- For the side brush of a floor robot, which turns at 145 rpm and flicks dust inward: the piece that joins three bristle bundles to the hub.
- Hub: polypropylene, 25.5 mm across, from 6.8 to 15.8 mm above the floor, hollow from above, with three notches 5 to 5.8 mm wide in its wall, 120° apart.
- Bundles: nylon, 3 × 1.8 mm at the root. They must leave their holders 29.5 mm from the axis, 5.5 mm above the floor, pointing 17° down, so that the floor bends them.
- Above, a collar of the robot hangs down to 13.5 mm at radii of 13.4 to 15 mm.
- Door sills and chair legs hit the brush. It must give way at about 1 N and spring back.
- A screw's head and a driving square need the hub's middle, 10 mm across.
- 120,000 a year.

Something that yields at 1 N yet carries bristles calls for an elastomer. I take TPE of 70 Shore A and mould it onto hub and bristles in one shot, so nothing has to be assembled or glued.

Each arm is 5 mm wide and 3.6 mm high, and slopes down by 17° to aim its bundle. About 17.5 mm of it are free outside the hub. With a modulus near 5.5 MPa, 1 N at the end bends it sideways by 17.5³ / (3 × 5.5 × 37.5) = 9 mm, so it folds at a sill.

The bundles sit 7 mm deep in the arms. If their roots were straight, 3 × 1.8 mm all the way, only friction would hold them: a TPE that bonds to polypropylene doesn't bond to nylon. So each bundle's inner end has a head, 4 × 2.6 mm and 1 mm long, and the arm closes round it with at least 0.4 mm on every side. The head's shoulder measures 4 × 2.6 − 3 × 1.8 = 5 mm², so a pull of 1 N presses on the arm with 0.2 MPa. I ask the bundles' designer to have the head melted from the bristles before they go into the mould. If they fill about 80 % of the root, the head takes 10.4 / (0.8 × 5.4) = 2.4 mm of their length, so they are cut 1.4 mm longer. The arms fill the hub's notches and run into a ring inside its wall, which ties all three together: an arm can't be pulled out without stretching the ring through the notch. The ring's bore of 19 mm leaves the screw and the square free. Where an arm passes under the robot's collar, its top is about 12.3 mm high, 1.2 mm clear.

The part in CadQuery (millimetres):

```python
"""Brush arms. Three arms of 70 Shore A, which fold aside at a sill. They are moulded onto hub and tufts in one piece with the ring that ties them."""

import math
import cadquery as cq

THIN = 1.8
DRAFT = 0.6
BRUSH_R = 66
BRUSH_ARM = 29.5
BRUSH_HUB = 25.5
BRUSH_Z = 6.8
BRUSH_DROOP, TUFT_Z, TUFT_T = 17, 5.5, 1.8  # free, the bristles would end 5 below the floor
BRUSH_TIE = 19  # the bore of the ring that ties a brush's arms inside its hub
TUFT_HEAD = (1, 4, 2.6)  # length, width and height of the head that is melted onto a tuft's root, and locks it in its arm
SOCKET_Z = (10.2, 15.8)


def turned(*profile):
    """A profile in (radius, z), revolved about the vertical."""
    return cq.Workplane("XZ").polyline(profile).close().revolve(360, (0, 0, 0), (0, 1, 0))


def make_tuft_root():
    """The part of a bristle tuft that sits in its arm, with its head."""
    length, width, high = TUFT_HEAD
    root = cq.Workplane("XY").box(7, 3, TUFT_T, centered=(False, True, True))
    head = cq.Workplane("XY").box(length, width, high, centered=(False, True, True))
    return root.union(head).translate((-7, 0, 0))


r, (floor, top) = BRUSH_HUB / 2, SOCKET_Z
slope = math.tan(math.radians(DRAFT))
rim = top - 0.8

bore = turned(
    (0, BRUSH_Z),
    (BRUSH_TIE / 2 - (top - BRUSH_Z) * slope, BRUSH_Z),
    (BRUSH_TIE / 2, top),
    (0, top),
)

# The ring follows the wall of the hub's hollow
ring_z = BRUSH_Z + THIN
rim_r = r - 1.8 + 0.1 * (rim - ring_z) / (top - ring_z)
ring = (
    turned((0, ring_z), (r - 1.8, ring_z), (rim_r, rim), (0, rim))
    .edges("<Z")
    .fillet(5.2)
)

arm = (
    cq.Workplane("YZ")
    .polyline([(2.5, 0), (2.4, 1.8), (-2.4, 1.8), (-2.5, 0), (-2.4, -1.8), (2.4, -1.8)])
    .close()
    .extrude(-22.5)
    .cut(make_tuft_root())
    .rotate((0, 0, 0), (0, 1, 0), BRUSH_DROOP)
    .translate((BRUSH_ARM, 0, TUFT_Z))
)

# In the hub's wall, for the roots of the arms
hub_r = (BRUSH_HUB + 0.6) / 2
notch = (
    cq.Workplane("YZ")
    .workplane(offset=r - 6)
    .polyline([(2.5, floor - 1), (2.9, rim), (-2.9, rim), (-2.5, floor - 1)])
    .close()
    .extrude(7)
    .intersect(
        turned(
            (0, floor - 1),
            (hub_r, floor - 1),
            (hub_r - (top - floor + 1) * slope, top),
            (0, top),
        )
    )
)

arms = ring
for k in range(3):
    arms = arms.union(arm.union(notch).rotate((0, 0, 0), (0, 0, 1), 120 * k))

outside = (
    cq.Workplane("XY")
    .workplane(offset=TUFT_Z)
    .circle(BRUSH_R)
    .circle(BRUSH_ARM)
    .extrude(top - TUFT_Z)
)

result = arms.cut(outside).cut(bore)
```
